A 6.5 kg blower hangs low in a machine frame, on a shelf between two side rails. Two identical supports, one at each side of the blower, span the rails. Design that support.

Datum: the middle of the shelf, at the height of the rails' tops.
- The rails are 30 mm wide, with centres at y = ±285 and inner faces at ±270. Each support rests on both and is held by an M6 screw at x = 83, y = ±285.
- Blower screws, M8, pass through at x = 66, y = 62 and 122. The second support is the same part, turned half round.
- Load on one support: 40 N, with up to 30 N at one end. Sag under 0.5 mm.
- The support itself may stand at most 3 mm above the rails' tops.
- Space below the rails' tops is free for 100 mm.
- Damp, with splashes from the floor. 20 a year.

A flat strip would be easiest, but one of 44 x 2 mm sags 27 mm under 40 N over the 570 mm span. Height is free only downward, so I fold a web down: 2 mm stainless 304, laser-cut, with a 44 mm flange and 58 mm overall depth. I rises from 29 to about 70 000 mm⁴, and the sag is about 0.01 mm.

The web can't pass through the rails. I cut it back to 536 mm, 2 mm short of each rail, and let the flange run on to 596 mm as flat tabs on the rail tops. These tabs are the weak section: 30 N x 17 mm from the web's end to the screw, over 39 x 2 mm, is 20 MPa.

Turned half round, the part would have its blower holes at the wrong end. So it has them at both, ±62 and ±122 mm, and one drawing serves both sides. Stainless needs no paint near the wet floor, only passivating.

The model, in CadQuery:

```python
"""Shelf angle. Drawn from the shelf's middle. Its holes are mirrored, so that it serves on either side."""

import cadquery as cq

SIDES = (-1, 1)
CLEARANCE = {3: 3.4, 4: 4.5, 5: 5.5, 6: 6.6, 8: 9}
BEAM_Y = 285
ANGLE_T, ANGLE_L, ANGLE_SPAN, ANGLE_SCREW_X = 2, 596, 536, 83
ANGLE_PATH = [(52, ANGLE_T / 2), (95, ANGLE_T / 2), (95, -56)]
BLOWER_Y = -28
BLOWER_HOLES = [(side * 66, y) for side in SIDES for y in (90, 150)]

start = ANGLE_PATH[0][0]
web, bottom = ANGLE_PATH[-1]
inside, outside = web - ANGLE_T / 2, web + ANGLE_T / 2

# The inner bend radius is one thickness.
angle = (
    cq.Workplane("XZ")
    .polyline([(start, 0), (inside, 0), (inside, bottom), (outside, bottom), (outside, ANGLE_T), (start, ANGLE_T)])
    .close()
    .extrude(ANGLE_L / 2, both=True)
    .edges(cq.selectors.NearestToPointSelector((inside, 0, 0)))
    .fillet(ANGLE_T)
    .edges(cq.selectors.NearestToPointSelector((outside, 0, ANGLE_T)))
    .fillet(2 * ANGLE_T)
)

notch = cq.Workplane("XY").box(
    3 * ANGLE_T, (ANGLE_L - ANGLE_SPAN) / 2, ANGLE_T - bottom, centered=(False, True, False)
)
for side in SIDES:
    angle = angle.cut(notch.translate((web - 2 * ANGLE_T, side * (ANGLE_L + ANGLE_SPAN) / 4, bottom)))

top = cq.Workplane("XY", origin=(0, 0, ANGLE_T))
result = (
    angle.copyWorkplane(top)
    .pushPoints([(ANGLE_SCREW_X, side * BEAM_Y) for side in SIDES])
    .hole(CLEARANCE[6], ANGLE_T)
    .copyWorkplane(top)
    .pushPoints([(x, side * (BLOWER_Y + y)) for side in SIDES for x, y in BLOWER_HOLES[2:]])
    .hole(CLEARANCE[8], ANGLE_T)
)
```
